A laser scanner stands on a robot's deck in a slit under its nose, out in the weather. This part closes the body behind the scanner. Heights are above the deck; F is forward of the nose's upright foot wall.

- Scanner: 50 x 50, 70 tall, centred at F 57.
- The nose is 2 mm sheet, bent to an inner radius of 2. Its chin slopes from F 0, height 20, to F 91, height 91. The slit is 64 wide and ends at height 84.
- The slit also parts the nose's foot flange, which runs back to F -22 at height 1 to 3, on deck foam 1.5 mm thick.
- One network cable, its plug already on, passes through a split gland with an M20 thread.
- Behind stands a box 30 high, its front at F -23.
- IP54 from outside to inside; 20 a year.

The opening lies in three planes: sloping chin, upright wall and foot. One printed PA12 box closes all of them without seams, and at 20 a year it needs no mould.

Inside it is 64 wide, like the slit, so the scanner has 7 mm on each side and 18 above. The back wall stands 37 mm behind the scanner, which leaves room for its cable to bend. The side walls are 4 mm thick and lie against the inside of the chin along the slit, where they are glued.

At the bottom a tongue 63.6 wide drops between the two halves of the foot. It reaches height 1 and squeezes the deck foam by a third, so the seal carries on across the slit. The play of 0.2 a side takes glue.

The gland's Ø20.4 hole is at height 44, so that the gland sits above the box behind.

The part in build123d (millimetres):

```python
"""Chin hood. The origin is on the ground at the robot's middle, 320 below the deck and 280 behind the foot wall's front face (F 0); the nose points to -y."""

import math
from functools import cache
from build123d import *

UP = (0, 0, 1)
LEFT = (1, 0, 0)
BACK = (0, 1, 0)
UNDER = (Align.CENTER, Align.CENTER, Align.MAX)
SHEET = 2
BEND = 2
DECK = 320
GASKET = 1
SHELL_LOW = DECK + GASKET
SHELL_Y = 280
RIM = 340
NOSE_Y = 371
CHIN = 411
NOTCH_X = 32
HOOD_WALL, HOOD_PLAY, HOOD_GLAND_Z = 3, 0.2, 364
HUB_STUD_D = 20


def at(point, out=UP, x=None):
    """A place whose z axis points along out."""
    return Plane(origin=point, z_dir=out, x_dir=x or (LEFT if abs(tuple(out)[0]) < 1e-9 else Vector(UP).cross(Vector(out)))).location


HOOD_GLAND = at((0, SHEET + 2 * HOOD_WALL - SHELL_Y, HOOD_GLAND_Z), BACK)


def bores(places, d, depth=12):
    """Plain holes from each place inward."""
    with Locations(*[p * Pos(Z=1) for p in places]):
        Cylinder(d / 2, depth + 1, align=UNDER, mode=Mode.SUBTRACT)


def block(x0, x1, y0, y1, z0, z1, mode=Mode.ADD):
    with Locations(((x0 + x1) / 2, (y0 + y1) / 2, (z0 + z1) / 2)):
        Box(abs(x1 - x0), abs(y1 - y0), abs(z1 - z0), mode=mode)


@cache
def make_chin_hood():
    slope = (CHIN - RIM) / (NOSE_Y - SHELL_Y)
    lift, wall, rim, low = SHEET * math.hypot(1, slope), HOOD_WALL, SHEET - SHELL_Y, SHELL_LOW + SHEET
    with BuildPart() as hood:  # shuts the shell behind the scanner
        with BuildSketch(Plane.YZ):
            Polygon((rim, low + BEND), (rim + BEND, low), (rim + 2 * wall, low), (rim + 2 * wall, CHIN), (5 - NOSE_Y, CHIN), (5 - NOSE_Y, CHIN + lift - 5 * slope), (rim, RIM + lift - SHEET * slope), align=None)
        extrude(amount=NOTCH_X + 4, both=True)
        block(-NOTCH_X, NOTCH_X, -NOSE_Y, rim + wall, DECK, CHIN - wall, Mode.SUBTRACT)
        block(HOOD_PLAY - NOTCH_X, NOTCH_X - HOOD_PLAY, rim + wall, rim + 2 * wall, SHELL_LOW, low)  # bridges the notch in the nose's foot, and squeezes the shell gasket
        bores([HOOD_GLAND], HUB_STUD_D + 0.4)
    return hood.part


result = make_chin_hood()
```
